In a robot's counterbalancer, a 50 mm pin sits in an iron fork and must be pressed home endwise with about 5 kN, and kept from turning. The pin's end stands 1 mm proud of the fork's face and has a 1 mm chamfer. It has two M8 threads, 12 mm either side of its centre; the fork has two more on the same line, 38 mm either side. The fork's lug round the pin is 108 mm across, with its edge rounded by 8 mm. The part that does this job sits on the outside of the joint, in a dusty hall, and comes off whenever the pin is drawn; 400 are needed each year.

Four threads in one line and a proud pin suggest a flat strap. The two outer screws pull it toward the fork, and the 1 mm gap makes sure that it bears on the pin and not on the casting. The two inner screws tie the pin to it, so the pin cannot turn.

The outline is a rounded diamond, about 100 x 53 mm, inside the outline of the 108 mm lug. It is widest over the pin, where holes weaken it, and narrows to a 13 mm radius round the outer screws.

Thickness follows from bending. Each outer screw pulls 2.5 kN, 14 mm from the edge of the pin's flat end. There the plate is about 38 mm wide, and 6 mm thickness gives 154 MPa, safe in S235. The outer screws are tightened to that load only, since their full preload would bend the plate. It is laser-cut with its four 9 mm holes and needs no machining.

The part in CadQuery (millimetres):

```python
"""Keeper plate."""

import cadquery as cq

CLEARANCE = {8: 9}
KEEPER_THICK = 6
keeper_screws = [(-38, 0), (38, 0)]
front_pin_screws = [(-12, 0), (12, 0)]

plate = (
    cq.Workplane("XY")
    .polyline([(-74, 0), (0, -28), (74, 0), (0, 28)])
    .close()
    .extrude(KEEPER_THICK)
    .edges("|Z and (<X or >X)")
    .fillet(13)
    .edges("|Z and (<Y or >Y)")
    .fillet(24)
)
plate = (
    plate.faces(">Z")
    .workplane(origin=(0, 0, KEEPER_THICK))
    .pushPoints(keeper_screws + front_pin_screws)
    .hole(CLEARANCE[8])
)

result = plate
```
